When a loaded slide overruns, a pair of these stops its carriage before it reaches the belt's idler. Measure from the end plate's face, on the buffer's own axis: the carriage's flat end must first touch at 55 mm, and metal would meet metal once it has come 18 mm closer. The plate offers one M4 thread, 8.1 mm deep, on the axis. A 16 mm circle around that axis is free along the whole length. The carriage arrives at 1.3 m/s with about 16.5 kg, which is 14 J for the pair. It works indoors at 5 to 40 °C, and we need 1600 a year.

Each buffer has to swallow 7 J in less than 18 mm and spring back, which suits a hard polyurethane, 95 Shore A. I turn it from 12 mm TPU rod, 55 long; at this number a plain rod doesn't justify a mould.

An M4 × 40 cap screw holds it. Its head sits in a 7.5 mm counterbore, 22 mm deep, so 33 mm of rod lies under the head and 7 mm of thread reaches the plate. The head is 4 mm high, which leaves 22 − 4 = 18 mm between tip and steel, all the travel allowed. I estimate about 13.6 mm of crush at roughly 1 kN on each buffer; that still needs a drop test.

The counterbore leaves a wall of 2.25 mm at the tip, the part most likely to wear. One screw from the front replaces it.

The model, in build123d:

```python
"""Long buffer."""

from build123d import *

CLEAR = {2.5: 2.9, 3: 3.4, 4: 4.5, 5: 5.5}
COUNTERBORE = {3: 6, 4: 7.5, 5: 9}
BUFFER_D = 12
LONG_BUFFER_L = 55
LONG_BUFFER_SINK = 22


def turned(profile):
    """A solid of revolution about z through (diameter, z)."""
    with BuildPart() as solid:
        with BuildSketch(Plane.XZ):
            Polygon(*[(d / 2, z) for d, z in profile], align=None)
        revolve(axis=Axis.Z)
    return solid.part


def mouth(d, lead_in):
    return [(0, 0), (d + 2 * lead_in, 0), (d, -lead_in)] if lead_in else [(0, 0), (d, 0)]


def plain_hole(d, depth, lead_in=0):
    add(turned([*mouth(d, lead_in), (d, -depth), (0, -depth)]), mode=Mode.SUBTRACT)


def counterbored_hole(d, sink, depth):
    plain_hole(COUNTERBORE[d], sink)
    plain_hole(CLEAR[d], depth)


length = LONG_BUFFER_L
sink = LONG_BUFFER_SINK

with BuildPart() as rod:
    Cylinder(BUFFER_D / 2, length, align=(Align.CENTER, Align.CENTER, Align.MIN))
    with Locations((0, 0, length)):
        counterbored_hole(4, sink, length)

result = rod.part
```
